This part ties the robot's elbow gear to the inner link and clamps the joint's bearing on the way. 300 a year, inside a greased, closed joint.

Zero is the link's face under the bearing, heights upward. The crossed roller bearing's inner ring stands there: 20 mm bore, 8 mm high, outer edge 27.2 mm. Below it, the link has a 20 mm pocket 2.1 mm deep, four 3.4 mm holes on a 14 mm circle at 30°, 150°, 210° and 330°, and a radial slot for a 3 mm dowel at radius 7, 90°. The pocket's floor is 5.4 mm thick.

The gear's flexible cup sits at +10.3. Its boss is 2.35 mm thick, with a 6 mm bore, six 3.4 mm holes on a 12 mm circle from 0°, and two 2 mm dowel holes on a 14.4 mm circle at 90° and 270°. A 1.5 mm ring lies on the boss. The cup must run true. The surrounding housing has a 30.5 mm bore. Peak torque is 8.3 N m, and about 10 N m when the arm hits its stop.

Torque and concentricity meet in a very short part, 12.3 mm between its end faces. I turn it from 303 stainless, because the screws find only 4 to 5 mm of thread at either end and I want steel there.

The bearing seat is 19.99 mm, and the cup's pilot 5.99 mm and 2 mm high, so each has 0.01 mm of play. A 24.5 mm shoulder rests on the inner ring. The lower end stops 0.1 mm above the pocket's floor, so the four lower screws clamp the ring and the flange never bottoms.

The drills from the two ends overlap in depth, 6.4 + 6.8 = 13.2 mm. The link's and the cup's hole patterns are 30° apart, so the drills pass beside each other.

Two 2 mm dowels back up the cup's six screws. Alone, at 10 N m, each would carry 10 / (2 × 0.0072) = 690 N, or 220 MPa of shear, so they are only a reserve behind the screws' grip. The 3 mm dowel underneath sets the angle.

The part in CadQuery (millimetres):

```python
"""Elbow output flange.

Heights count from the floor under the robot: the link's face under the bearing, the brief's zero, lies at z = 103.
"""

import math
import cadquery as cq

PITCH = {2: 0.4, 2.5: 0.45, 3: 0.5, 4: 0.7, 5: 0.8, 12: 1}
BREAK = 0.3
SNUG = 0.02
REAM_STOCK = 0.2
CLOSE = 0.01  # clearance of the pilots that centre the elbow's flexspline in its circular spline


def polar(r, angle):
    return (r * math.cos(math.radians(angle)), r * math.sin(math.radians(angle)))


def ring(d, count, start=0):
    """A bolt circle."""
    return [polar(d / 2, start + 360 * k / count) for k in range(count)]


ROLLER_BORE = 20
ROLLER_W = 8
ROLLER_LOW = 103
OUTPUT_D = 24.5
OUTPUT_LOW = 101
SPLINE_SEAT = 130.5
CUP_L = 17.2
CUP_BORE = 6
CUP_SCREWS = ring(12, 6)
CUP_DOWELS, CUP_DOWEL_DEPTH = ring(14.4, 2, 90), 3.8
OUTPUT_DOWEL_ANGLE, OUTPUT_DOWEL_D, OUTPUT_SCREWS = 90, 3, ring(14, 2, 30) + ring(14, 2, 150)
OUTPUT_DOWEL = polar(7, OUTPUT_DOWEL_ANGLE)  # pressed into the output flange, which it clocks in a radial slot of the inner link
CUP_LOW = SPLINE_SEAT - CUP_L
UP, DOWN = 1, -1  # the way a hole runs from its face


def level(z):
    return cq.Workplane("XY", origin=(0, 0, z))


def bored(body, z, way, spots, d, depth):
    return body.cut(level(z).pushPoints(spots).circle(d / 2).extrude(way * depth))


def tapped(body, z, way, spots, m, depth):
    """A thread at its major diameter, drilled three pitches further."""
    body = bored(body, z, way, spots, m, depth)
    return bored(body, z, way, spots, m - PITCH[m], depth + 3 * PITCH[m])


def reamed(body, z, way, spots, d, depth):
    """A blind hole for a dowel; its drill goes a little further."""
    body = bored(body, z, way, spots, d, depth)
    return bored(body, z, way, spots, round(d - REAM_STOCK, 1), depth + 0.6)


def make_elbow_output_flange():  # six M3 grip the flexspline with 14 N m when greasy, and two dowels bear 16 N m more
    shoulder, seat, pilot = ROLLER_LOW + ROLLER_W, ROLLER_BORE - CLOSE, CUP_BORE - CLOSE
    hub = level(OUTPUT_LOW).circle(seat / 2).extrude(shoulder - OUTPUT_LOW).faces("<Z").edges().chamfer(BREAK)
    rim = level(shoulder).circle(OUTPUT_D / 2).extrude(CUP_LOW - shoulder).edges("%CIRCLE").chamfer(BREAK)
    spigot = level(CUP_LOW).circle(pilot / 2).extrude(2).faces(">Z").edges().chamfer(BREAK)
    flange = hub.union(rim).union(spigot)

    flange = tapped(flange, CUP_LOW, DOWN, CUP_SCREWS, 3, 4.9)
    flange = reamed(flange, CUP_LOW, DOWN, CUP_DOWELS, 2, CUP_DOWEL_DEPTH)  # the clamp ring shuts the dowels in
    flange = tapped(flange, OUTPUT_LOW, UP, OUTPUT_SCREWS, 3, 5.3)
    return reamed(flange, OUTPUT_LOW, UP, [OUTPUT_DOWEL], OUTPUT_DOWEL_D - SNUG, 4)


result = make_elbow_output_flange()
```
